- Sits in the end cap of an air cylinder and holds two lip seals: one lets supply air into the chamber, the other closes round a cushion plug.
- z = 0 is the cap's face toward the piston; z runs into the cap.
- Cap: 38 bore to z 5, floor at z 7.5, seat of 25.5 H7 from there to z 11.3, with a lead-in that is 25.8 wide at the floor and 0.3 deep.
- Supply air arrives through 4.2 drillings in the floor, centred 16.6 from the axis, and must spread all round.
- Seals: 32 x 38 x 2.8 outside, 22 x 28 x 2.8 inside.
- The 22 mm plug passes through; so must a 23 mm rod bush when it is replaced.
- Supply at 10 bar pushes it out of the cap; the piston's bumper, 36.8 across, pushes it in with 1,963 N.
- 10,000 a year, two per cylinder.

Everything here is round and concentric, so it is turned from 6061, with spigot, bore and both grooves in one chucking.

The two seals lie at the same depth, one inside the other, with a 2 mm wall between their grooves. That keeps the head only 5.5 thick. Under it a neck of 28 leaves a ring 2 mm high, where air from the drillings spreads before it passes the 37.2 head.

Supply pressure acts behind the head on the area between 38 and 25.5: 623 mm² × 1 MPa = 623 N outward. A press fit and retaining compound hold that together. The spigot is 25.6 h7, between 0.058 and 0.1 tight in its seat. At the loose end the press fit alone would not be enough: the spigot's wall is only 1.15 thick and grips with about 12 MPa on 2.9 mm of seat, 232 mm², which at a friction of 0.15 holds about 430 N, some 190 N short. A tighter fit would bring the wall to yield, so the spigot goes in with retaining compound, and with activator, since both parts are aluminium. A thin ring of compound is put in the seat, so that the spigot pushes any surplus away from the drillings, and it cures before the cylinder gets air. The compound needs 2.7 MPa in shear to carry the 623 N alone, well within what such compounds hold. The bumper's 1,963 N lands on the shoulder round the seat, 93 mm², at 21 MPa.

The bore is 23.3, so the rod bush can be drawn through.

CAD program (CadQuery, mm):

```python
"""Seal carrier."""

import cadquery as cq

BREAK = 0.2  # broken edges
PRESS = 0.1  # greatest interference of the spigot in the cap's seat; it goes in with retaining compound and activator
CHECK_BORE = 38
CARRIER_FLOOR = 7.5
CARRIER_SEAT = 25.5
SEAT_LEAD = 0.3
LIP_ROOM = 3.15
LIP_W = 3
PLUG_D = 22
CARRIER_BORE = 23.3  # the rod's bush can be drawn out through it
CARRIER_LIP = 1.2
CARRIER_HEAD, CARRIER_HEAD_D, CARRIER_BEVEL = 5.5, 37.2, 0.7
CARRIER_NECK = 28
CARRIER_L = 11


def half_section(*points):
    """Half of a round piece's section, from (diameter, z) corners."""
    return cq.Workplane("XZ").polyline([(d / 2, z) for d, z in points]).close()


def groove(root, outside, z, width):
    """Section of a plain groove that starts at z."""
    return half_section((root, z), (outside, z), (outside, z + width), (root, z + width))


CARRIER_OUTSIDE = [
    (CARRIER_HEAD_D - 2 * BREAK, 0), (CARRIER_HEAD_D, BREAK), (CARRIER_HEAD_D, CARRIER_HEAD - CARRIER_BEVEL), (CARRIER_HEAD_D - 2 * CARRIER_BEVEL, CARRIER_HEAD),
    (CARRIER_NECK, CARRIER_HEAD), (CARRIER_NECK, CARRIER_FLOOR),
    (CARRIER_SEAT + PRESS, CARRIER_FLOOR), (CARRIER_SEAT + PRESS, CARRIER_L - SEAT_LEAD), (CARRIER_SEAT + PRESS - SEAT_LEAD, CARRIER_L),
]

carrier = (
    half_section((CARRIER_BORE + 2 * BREAK, 0), *CARRIER_OUTSIDE, (CARRIER_BORE, CARRIER_L), (CARRIER_BORE, BREAK))
    .revolve(360, (0, 0, 0), (0, 1, 0))
    .cut(groove(CHECK_BORE - 2 * LIP_W, CHECK_BORE, CARRIER_LIP, LIP_ROOM).revolve(360, (0, 0, 0), (0, 1, 0)))
    .cut(cq.Workplane("XY", origin=(0, 0, CARRIER_LIP)).circle(PLUG_D / 2 + LIP_W).extrude(LIP_ROOM))
)

result = carrier
```
